The turning bell of an electric motor must drive a pinion above it and be steadied by a bearing above that, in a model helicopter's main drive. Heights count from the bell's top face, which has four M3 threads on a 19 mm circle and a pilot 7.96 mm across and 1.8 mm high; the pinion, bored 6 mm, sits from 13 to 31 mm with its set screw at 16 mm, and the bearing, 6 mm bore, from 43.5 to 49.5 mm. The shaft turns at up to 15,170 rpm and passes 1.8 N m at peak, when the teeth push sideways with 272 N at 25 mm; 300 a year.

Flange and shaft in one piece stay true to each other, so I turn them together from 42CrMo4 bar. The flange is 27 mm across and 4 mm thick, with four 3.3 mm holes. A recess of 8 mm, 2 mm deep, takes the pilot and centres the shaft, so the screws needn't.

The shaft is 5.96 mm, to slide into pinion and bearing, and 56 mm long. Its foot widens to 9 mm in a short cone and still leaves room for the screw heads. If the upper bearing gave no support at all, the foot would see 272 x 19.5 = 5.3 N m, or 255 MPa. This steel bears that, and the bearing lowers it. A flat 6 mm long and 3.2 mm wide at 16 mm, about 0.5 mm deep, gives the set screw a face to hold.

CAD program (build123d, mm):

```python
"""Extension shaft."""

import math
from build123d import *

LEAD = 0.3                       # lead-in chamfer of seats and shaft ends
PLAY = 0.04                      # comes off every shaft that runs or slides
CLEAR = {2: 2.2, 2.5: 2.8, 3: 3.3, 4: 4.4}
MOUNT_Z = 166
MOUNT_H = 6
MOTOR_PLATE_T = 3
MOTOR_Z = MOUNT_Z + MOUNT_H / 2 + MOTOR_PLATE_T
MOTOR_H = 49
BELL_PCD = 19
EXTENSION_D, EXTENSION_L, EXTENSION_FLANGE = 6, 56, 4
PINION_Z = 234
PINION_HUB = 6
X = Vector(1, 0, 0)
Z = Vector(0, 0, 1)
SUB = Mode.SUBTRACT
ON_BASE = (Align.CENTER, Align.CENTER, Align.MIN)


def half_section(points):
    """A closed half section (r, z), to revolve about Z."""
    with BuildSketch(Plane.XZ) as sketch:
        with BuildLine():
            Polyline(*points, close=True)
        make_face()
    return sketch.sketch


def hole(d, at, way, depth, lead=0.0, far_lead=0.0):
    """A plain hole from the point at along way, with chamfers at its mouths."""
    r = d / 2
    mouth = [(r + lead, 0), (r, lead)] if lead else [(r, 0)]
    end = [(r, depth - far_lead), (r + far_lead, depth)] if far_lead else [(r, depth)]
    place = Plane(at, z_dir=way)
    revolve(place * half_section([(0, 0), *mouth, *end, (0, depth)]), Axis(at, way), mode=SUB)


def flat(at, way, size, along=Z):
    """Cuts a flat whose middle is at, facing way; size is its length and width."""
    with Locations(Plane(at, along, way)):
        Box(*size, 10, align=ON_BASE, mode=SUB)


def ring_of(count, diameter, start=0.0):
    return [(diameter / 2 * math.cos(a), diameter / 2 * math.sin(a)) for a in (math.radians(start + 360 * k / count) for k in range(count))]


def extension_shaft_blank():
    r = (EXTENSION_D - PLAY) / 2
    with BuildPart() as shaft:
        revolve(half_section([(0, 0), (13.5, 0), (13.5, EXTENSION_FLANGE), (4.5, EXTENSION_FLANGE), (r, EXTENSION_FLANGE + 1.5), (r, EXTENSION_L - LEAD),
                              (r - LEAD, EXTENSION_L), (0, EXTENSION_L)]), Axis.Z)
        hole(8, (0, 0, 0), Z, 2, LEAD)      # on the pilot of the motor's bell
    return shaft.part


with BuildPart() as shaft:
    add(extension_shaft_blank())
    for x, y in ring_of(4, BELL_PCD, 45):
        hole(CLEAR[3], (x, y, 0), Z, EXTENSION_FLANGE)
    flat((EXTENSION_D / 2 - 0.5, 0, PINION_Z + PINION_HUB / 2 - MOTOR_Z - MOTOR_H), X, (6, 6))

result = shaft.part
```
